- One sheet of a motor's inner stator: 18 teeth that carry the coils. The stack is 90 mm long.
- Datum: the shaft's axis.
- Rotor: 78.6 mm across, turning inside an 80 mm bore, 12 poles, 0.9 T in the gap, up to 2,500 rpm.
- Ready-wound coil formers push on from outside. Their openings are at least 7.2 mm wide and they fill radius 41.5 to 54.2 mm.
- Outer ring: 18 notches, 7.04 mm wide, with floors at radius 56 mm. It is slid on warm.
- Peak torque 33 Nm, about 46 N a tooth over the whole stack.
- The same strip must also give the rotor's 72 mm disc.
- 1,080,000 sheets a year.

Coils that come from outside need teeth with no heads at their outer ends, so the teeth must hang together at the bore. Each is 7 mm wide and stands on a thin ring.

Between teeth, slots 2.5 mm wide stop 0.6 mm short of the bore. Those bridges keep the bore in one piece. They leak flux until they saturate, so I keep them thin.

A tooth collects 14 mm × 0.9 T = 12.6 T·mm, which is 1.8 T in its 7 mm. That is near the useful limit of M400-50A.

The teeth end at radius 56.02 mm, a 0.02 mm press against the notch floors, with 0.02 mm free at each flank. That closes the magnetic joint where the flux crosses.

The sheet is 0.5 mm thick, stamped, and the rotor's disc comes out of its bore first.

The part in FreeCAD (millimetres):

```python
"""Star lamination."""

import math
import FreeCAD as App
import Part
from FreeCAD import Vector

LAM_T = 0.5
SLOTS = 18
STATOR_BORE = 80
SLOT_PITCH = 360 / SLOTS
TOOTH_W = 7
SHOE_AT = 41.5
TOOTH_END = 56
TOOTH_FIT = 0.02
OPENING_W, BRIDGE, LAM_R = 2.5, 0.6, 0.3


def polar(radius, degrees):
    return radius * math.cos(math.radians(degrees)), radius * math.sin(math.radians(degrees))


def turned(x, y, degrees):
    c, s = polar(1, degrees)
    return x * c - y * s, x * s + y * c


def outline(points):
    """A face through (u, v)."""
    corners = [Vector(x, y, 0) for x, y in points]
    return Part.Face(Part.makePolygon(corners + corners[:1]))


def all_round(points):
    """The points of one slot pitch, repeated for every tooth."""
    return [turned(x, y, SLOT_PITCH * k) for k in range(SLOTS) for x, y in points]


def star_outline():
    """Teeth that stand on a thin ring: the bridges under the slot openings saturate."""
    half, tip, turn = TOOTH_W / 2, TOOTH_END + TOOTH_FIT, math.radians(SLOT_PITCH / 2)
    shoe, bridge = (SHOE_AT - OPENING_W / 2 * math.sin(turn)) / math.cos(turn), STATOR_BORE / 2 + BRIDGE
    opening = [(shoe, -OPENING_W / 2), (bridge, -OPENING_W / 2), (bridge, OPENING_W / 2), (shoe, OPENING_W / 2)]
    return all_round([(SHOE_AT, -half), (tip, -half), (tip, half), (SHOE_AT, half), *[turned(*p, SLOT_PITCH / 2) for p in opening]])


lamination = outline(star_outline()).extrude(Vector(0, 0, LAM_T))
corners = [e for e in lamination.Edges if e.BoundBox.ZLength > LAM_T / 2]
lamination = lamination.makeFillet(LAM_R, corners)
lamination = lamination.cut(Part.makeCylinder(STATOR_BORE / 2, LAM_T + 2, Vector(0, 0, -1)))

result = lamination
Part.show(result)
```
